A vertical tool slide, 15 mm thick, needs something to carry the moving end of its small cable chain. Measure from the slide's top left front corner. The left edge offers two M4 threads at mid-thickness, 10 and 50 mm down. The chain's end lug is 23 mm wide and 24 mm high, centred 16 mm to the right and 61 mm up, and lies against a surface in the plane of the slide's front with two M4 screws 14 mm apart.

One of the two slides on each machine also hangs on a balance cylinder, which pulls up with 104 N on a line 36 mm left of the edge and 14 mm ahead of the front. Its block bolts on with two M4 screws 48 and 61 mm down. One design should do for both, 80 a year.

Two faces at right angles are wanted, one on the slide's edge and one in its front plane, so a single bend makes the part. It is 2.66 mm S235, laser-cut, bent and zinc plated.

The side plate lies on the slide's edge and reaches 25 mm ahead of its front, which gives the cylinder's block its place. The pull there twists the 70 mm high plate with about 3.6 N m: 3,600 x 2.66 / 439 = 22 MPa. The slide without a cylinder simply leaves those two holes empty.

Above the slide the plate narrows to a neck of about 20 mm and rises to the chain. A flange 24 mm high folds back over the slide, as tall as the chain's lug. The sheet is too thin for good M4 threads, so the flange has two clinch nuts pressed in from behind, and the chain is screwed on from the front.

The model, in CadQuery:

```python
"""Z chain bracket. Stands on the slide's left edge; its flange takes the moving end of the Z chain.

x runs right and y back from the slide's top left front corner; z runs up from the bracket's lower edge, 70 mm below that corner.
"""

import cadquery as cq

CLEARANCE = {3: 3.4, 4: 4.5, 5: 5.5, 6: 6.6, 8: 9}
CLINCH_HOLE = 5.4
STOUT = 2.66
GUIDE_20_HEIGHT = 30
GUIDE_15_HEIGHT = 28
GANTRY_Y = 792
RAIL_SEAT = 72
BEAM_FRONT = GANTRY_Y - RAIL_SEAT
CARRIAGE_THICKNESS = 15
CARRIAGE_Y = BEAM_FRONT - GUIDE_20_HEIGHT - CARRIAGE_THICKNESS  # its front face
Z_CHAIN_W, Z_CHAIN_MOVING_RUN, Z_CHAIN_SCREWS = 28, 42, 7
TONGUE = 24
Z_UP = 5
Z_BUFFER_WIDTH = 5
Z_BASE = cq.Vector(120, 35, 305)
Z_BASE_Z = 970
Z_BASE_TOP = Z_BASE_Z + Z_BASE.z
SLIDE = cq.Vector(124, 15, 167)
SLIDE_Z = Z_BASE_TOP - Z_BUFFER_WIDTH - Z_UP - SLIDE.z
SLIDE_BACK = CARRIAGE_Y - Z_BASE.y - GUIDE_15_HEIGHT
SLIDE_Y = SLIDE_BACK - SLIDE.y  # its front face
Z_ARCH_X, Z_ARCH_Z = -46, 1380
Z_BRACKET_Z, Z_BRACKET_Y, Z_BRACKET_SCREW_ZS = 1195, 572, (1215, 1255)
BALANCER_Y = 583
LUG_Z = 1198
LUG_SCREW_ZS = (6, 19)

Z_BRACKET_H, Z_BRACKET_X = Z_ARCH_Z - Z_CHAIN_MOVING_RUN - Z_BRACKET_Z, Z_ARCH_X + SLIDE.x / 2
Z_BRACKET_NUTS = [(Z_BRACKET_X + dx, Z_BRACKET_H - TONGUE / 2) for dx in (-Z_CHAIN_SCREWS, Z_CHAIN_SCREWS)]

top, step = Z_BRACKET_H, SLIDE_Z + SLIDE.z - Z_BRACKET_Z
front, neck = Z_BRACKET_Y - SLIDE_Y, -2 * STOUT

plate = (
    cq.Workplane("YZ")
    .polyline([(front, 0), (SLIDE.y, 0), (SLIDE.y, step), (neck, step), (neck, top), (front, top)])
    .close()
    .extrude(-STOUT)
    .edges("|X")
    .filter(lambda e: e.Center().z < step + 1)
    .fillet(2)
)

# The flange is bent from the plate, with an inside radius of STOUT
flange_end = Z_BRACKET_X + Z_CHAIN_W / 2
flange = (
    cq.Workplane("XY", origin=(0, 0, top - TONGUE))
    .polyline([(flange_end, STOUT), (-STOUT, STOUT), (-STOUT, front), (0, front), (0, 0), (flange_end, 0)])
    .close()
    .extrude(TONGUE)
    .edges(cq.selectors.NearestToPointSelector((-STOUT, STOUT, top - TONGUE / 2)))
    .fillet(2 * STOUT)
    .edges(cq.selectors.NearestToPointSelector((0, 0, top - TONGUE / 2)))
    .fillet(STOUT)
)

slide_screws = [(SLIDE.y / 2, z - Z_BRACKET_Z) for z in Z_BRACKET_SCREW_ZS]
lug_screws = [(BALANCER_Y - SLIDE_Y, LUG_Z + z - Z_BRACKET_Z) for z in LUG_SCREW_ZS]

bracket = (
    plate.union(flange)
    .copyWorkplane(cq.Workplane("YZ"))
    .pushPoints(slide_screws + lug_screws)
    .circle(CLEARANCE[4] / 2)
    .cutBlind(-STOUT)
    .copyWorkplane(cq.Workplane("XZ", origin=(0, STOUT, 0)))
    .pushPoints(Z_BRACKET_NUTS)
    .circle(CLINCH_HOLE / 2)
    .cutBlind(STOUT)
)

result = bracket
```
